Behind a horizontal linear module, a 16 mm corrugated conduit rolls out and back as the carriage moves. It needs a shelf to lie on, which travels with the module.

Datum: the middle one of three M4 threads in the module's flat back.
- The other threads are 240 mm to the left and right, at the same height.
- The conduit's lane is centred 24 mm behind the back, and the conduit's axis lies about 10 mm below the threads.
- Its moving end travels from 132 mm left to 289 mm right of the datum; the shelf must reach under it everywhere, but the conduit's bend may overhang.
- The conduit mustn't slip off to the rear when the module starts or stops at 1 m/s².
- It weighs about 5 N with its cables. The shelf moves too, so it should be light.
- 200 a year.

The load is only 5 N, so lightness and a smooth lane decide the shape. I fold a channel from 1.5 mm 5052 and leave it bare.

The front wall is 30 mm high and lies against the module, with three 4.5 mm holes 20 mm above the tray's underside. That puts the floor's upper face 18.5 mm below the threads, just under the conduit. The floor is 42 mm deep. It leaves 39 mm inside for a 16 mm conduit, which can wander a little as it rolls.

A 14 mm lip closes the rear. It reaches above the conduit's middle, so the conduit can't ride over it, and it also stiffens the free edge. The tray is 620 mm long and centred, which leaves 21 mm beyond the moving end at the right.

The model, in FreeCAD:

```python
"""Cable tray. The origin lies on the module's back, 20 mm below the middle thread; y points to the rear and z up."""

import FreeCAD as App
import Part
from FreeCAD import Vector

FRONT = Vector(0, -1, 0)
CLEAR = {3: 3.4, 4: 4.5, 5: 5.5, 6: 6.6, 10: 11}
SHEET = 1.5
X_Z = 445
TRAY_L, TRAY_W, TRAY_Z, TRAY_SCREW_Z = 620, 42, 396, X_Z - 29
TRAY_SCREW_XS = (-240, 0, 240)


def long_edges(shape, z):
    """The edges that run the length of the tray at height z."""
    return [e for e in shape.Edges if abs(e.Length - TRAY_L) < 1e-4 and abs(e.CenterOfMass.z - z) < 1e-4]


# The section of the bent sheet
corners = [
    (0, 30), (0, 0), (TRAY_W, 0), (TRAY_W, 14),
    (TRAY_W - SHEET, 14), (TRAY_W - SHEET, SHEET), (SHEET, SHEET), (SHEET, 30),
]
points = [Vector(-TRAY_L / 2, y, z) for y, z in corners]
section = Part.Face(Part.makePolygon(points + points[:1]))
tray = section.extrude(Vector(TRAY_L, 0, 0))

# Bends, with SHEET as the inside radius
tray = tray.makeFillet(2 * SHEET, long_edges(tray, 0))
tray = tray.makeFillet(SHEET, long_edges(tray, SHEET))

# Screw holes in the front wall
holes = [
    Part.makeCylinder(CLEAR[4] / 2, SHEET, Vector(x, SHEET, TRAY_SCREW_Z - TRAY_Z), FRONT)
    for x in TRAY_SCREW_XS
]
tray = tray.cut(holes)

result = tray
Part.show(result)
```
